Design the part that holds a robot's battery down on its sliding cradle. A dealer must be able to take it off with a hand tool.

Datum: the cradle's flat floor, under the battery's middle.

- Battery: 170 mm wide, 250 mm long, 165 mm high, 9 kg.
- The cradle has four upright M4 studs, 18 mm to each side of the middle and 147 mm before and behind it. They stand 8.5 mm out of the floor.
- A foam pad, 56 × 220 mm and 5 mm thick, lies on the battery and should be squeezed to 3.5 mm.
- The battery's plug stands out of its rear end, from 40 mm to one side of the middle outward.
- At the front, a stop 160 mm from the middle may be touched but not passed.
- Worst load: 150 N upward, when the robot is jolted or tipped.
- Indoor air, 500 a year.

One strip of galvanised steel does the job: 1.52 mm thick, 60 mm wide, laser cut and bent four times into a hat. At 60 mm it covers the pad and both studs of each foot, and passes the plug with 10 mm to spare.

The top's underside is at 165 + 3.5 = 168.5 mm, which sets the pad's squeeze. The legs stand 0.5 mm clear of each end of the battery, so the strap drops on without force yet keeps the battery from sliding. The feet run out to 159 mm, with 5 mm holes that forgive the bends' tolerance on the M4 studs. But those holes also let the strap shift by 0.5 mm, so a front foot of the full 160 mm could pass the stop by 0.5 mm. At 159 mm it stays 0.5 mm short of the stop even then.

Under 150 N each foot is pulled up with 75 N, 20 mm from its studs. That is 1,500 N mm on a section of 19 mm³, less the two holes, or 78 MPa, which mild sheet takes. The top bends more: 150 N spread along the 220 mm pad makes 75 × (125.5 − 55) = 5,290 N mm, which the middle and the stiff corners share about evenly. That is some 2,650 N mm on the full 23 mm³, or 115 MPa, which mild sheet takes too. The zinc coat needs no painting after bending.

CAD program (FreeCAD, mm):

```python
"""Battery strap."""

import math
import FreeCAD as App
import Part
from FreeCAD import Vector


def corners(x, y, at=(0, 0)):
    """Four points, mirrored about a centre."""
    return [(at[0] + i * x, at[1] + k * y) for k in (-1, 1) for i in (-1, 1)]


M4_WIDE = 5
BATTERY_L = 250
BATTERY_H = 165
THIN_T, THIN_R = 1.52, 2  # 16 gauge steel
CRADLE_FRONT = -160
STRAP_W = 60
STRAP_STUDS = corners(18, 147)
PAD_FITTED = 3.5


def rounded(points, radii):
    """A closed face through the points, each corner rounded to its radius (0 keeps it sharp)."""
    bends = []
    for k, (p, radius) in enumerate(zip(points, radii)):
        if radius == 0:
            bends.append([p])
            continue
        u = (points[k - 1] - p).normalize()
        v = (points[(k + 1) % len(points)] - p).normalize()
        half = u.getAngle(v) / 2
        reach = radius / math.tan(half)
        middle = p + (u + v).normalize() * (radius / math.sin(half) - radius)
        bends.append([p + u * reach, middle, p + v * reach])
    edges = []
    for a, b in zip(bends, bends[1:] + bends[:1]):
        if len(a) == 3:
            edges.append(Part.Arc(*a).toShape())
        edges.append(Part.LineSegment(a[-1], b[0]).toShape())
    return Part.Face(Part.Wire(edges))


def bent(points, t, r, width):
    """Sheet of thickness t, left of a line of (y, z) points, bent with inner radius r; as wide to both sides of the YZ plane."""
    points = [Vector(-width / 2, y, z) for y, z in points]
    lefts = [Vector(0, a.z - b.z, b.y - a.y).normalize() for a, b in zip(points, points[1:])]
    mitres = [lefts[0], *[(a + b) / (1 + a.dot(b)) for a, b in zip(lefts, lefts[1:])], lefts[-1]]
    others = [p + m * t for p, m in zip(points, mitres)]
    radii, other_radii = [0], [0]
    for a, b in zip(lefts, lefts[1:]):
        left_turn = a.cross(b).x > 0
        radii.append(r + t if left_turn else r)
        other_radii.append(r if left_turn else r + t)
    radii.append(0)
    other_radii.append(0)
    section = rounded(points + others[::-1], radii + other_radii[::-1])
    return section.extrude(Vector(width, 0, 0))


def drills(d, points, depth=40):
    """Through holes along Z, to be taken out of a plate."""
    return [Part.makeCylinder(d / 2, 2 * depth, Vector(x, y, -depth)) for x, y in points]


leg, high, toe = BATTERY_L / 2 + 0.5, BATTERY_H + PAD_FITTED, -CRADLE_FRONT - 1  # short of the stop, as the strap can shift by 0.5 on its studs
strap = bent([(-toe, 0), (-leg, 0), (-leg, high), (leg, high), (leg, 0), (toe, 0)], THIN_T, THIN_R, STRAP_W)
strap = strap.cut(drills(M4_WIDE, STRAP_STUDS))

result = strap
Part.show(result)
```
